The top of a small shock absorber hangs between the legs of a U-shaped channel on a rover. Its eye swivels on a ball with a 3.05 mm bore, 5.6 mm wide over its flat ends, which are 4.2 mm across. An M3 bolt runs through the channel and the ball.

The channel measures 15.875 mm over its legs, which are 1.6 mm thick, each with a 5.1 mm hole. That leaves the ball free to slide 3.5 mm either way along the bolt. Hold it central and clamped, using one identical piece on each side, fitted after the shock is in place.

The eye is 3.5 mm wide and must keep swivelling. A hard knock brings 140 N across the bolt, shared by both sides. Twenty pieces a year; dust, no water.

Because the shock is already between the legs, the piece has to enter from outside. It is a flanged bush pushed through the leg's own hole. The 5 mm body slides in the 5.1 mm hole, and the flange stops it.

The length does the centring. From the leg's outer face to the ball is 7.94 - 2.8 = 5.14 mm, and the bush is 5.1 mm long. The last 0.04 mm closes as the bolt draws the legs in, so the ball is clamped with hardly any bending of the channel.

A 0.4 mm chamfer brings the tip down to 4.2 mm, the size of the ball's flat end. About 1.1 mm stays open beside the eye for swivelling. The bore is 3.2 mm for the bolt.

The flange is 0.5 mm thick and 6.35 mm across, the diameter of the brass rod, so only the body is turned down. Each knock puts 70 N on a bush, which is light work for C360.

The part in FreeCAD (millimetres):

```python
"""Eye bush."""

import FreeCAD as App
import Part
from FreeCAD import Vector

EDGE = 0.4
SPACER_BORE = 3.2
EYE_BUSH_D = 5
EYE_BUSH_L = 5.1
EYE_FLANGE_D = 6.35
EYE_FLANGE_T = 0.5

bush = Part.makeCylinder(EYE_BUSH_D / 2, EYE_BUSH_L)
top_edges = [e for e in bush.Edges if e.BoundBox.ZMin > EYE_BUSH_L - 0.01]
bush = bush.makeChamfer(EDGE, top_edges)
flange = Part.makeCylinder(EYE_FLANGE_D / 2, EYE_FLANGE_T, Vector(0, 0, -EYE_FLANGE_T))
bush = bush.fuse(flange)
bore = Part.makeCylinder(SPACER_BORE / 2, EYE_BUSH_L + EYE_FLANGE_T + 2, Vector(0, 0, -EYE_FLANGE_T - 1))
bush = bush.cut(bore).removeSplitter()

result = bush
Part.show(result)
```
